- Job: an upright in the rear frame of a portable station's tube cage. Two of them hold the rack on which the hydraulic hoses are wound.
- Datum: the axis of the frame's lower tube, z up.
- It stands between two parallel horizontal tubes of 22 mm outside diameter and 1.5 mm wall, with axes at z = 0 and 308. It is welded to both, after the frame is closed.
- A steel strap 35 mm high is welded to its rear at z = 149. On one of the two, an M5 earth stud is welded to the front at z = 185.
- Load: rack and hoses weigh up to 4 kg and hang 100 mm behind the post, half on each.
- Outdoor use.
- Quantity: 2,400 a year.

Strength hardly matters here: 20 N at 100 mm is 2 N m, or 4 MPa in a 22 x 1.5 mm tube. What decides is the welding. With the same diameter and wall as the frame, both sides of the joint heat alike, and the shop stocks one tube.

S235 tube is sawn and both ends are coped to an 11 mm radius, so that they saddle the frame's tubes. Between equal diameters a full cope would run out into knife edges that burn away in the weld. I cut the tips back by 5 mm, which leaves a piece 297.2 mm long over the tips.

The copes are spaced for axes 307.2 mm apart, 0.8 mm less than the frame has. The post can then be swung in between the closed frame's tubes, and the weld fills the gap. It needs no holes, since strap and stud are welded to the plain wall.

The part in build123d (millimetres):

```python
"""Post. z = 0 is its middle, 153.6 above the axis of the frame's lower tube."""

from build123d import *

X = Vector(1, 0, 0)
Z = Vector(0, 0, 1)
BOTH = (-1, 1)
TUBE = 22
TUBE_WALL = 1.5
CAGE_H = 330
WELD_GAP = 0.4
COPE_TIP = 5
POST_SPAN = CAGE_H - TUBE - 2 * WELD_GAP


def at(point, way=Z, across=None):
    """A place whose z points along way."""
    return Location(Plane(Vector(point), x_dir=across, z_dir=way))


def boss(point, way, d, length, mode=Mode.ADD):
    with Locations(at(point, way)):
        Cylinder(d / 2, length, align=(Align.CENTER, Align.CENTER, Align.MIN), mode=mode)


def bore(point, way, d, depth):
    boss(point, way, d, depth, Mode.SUBTRACT)


span = POST_SPAN

with BuildPart() as part:
    Cylinder(TUBE / 2, span - 2 * COPE_TIP)
    Cylinder(TUBE / 2 - TUBE_WALL, span, mode=Mode.SUBTRACT)
    for s in BOTH:
        bore((-TUBE, 0, s * span / 2), X, TUBE, 2 * TUBE)

result = part.part
```
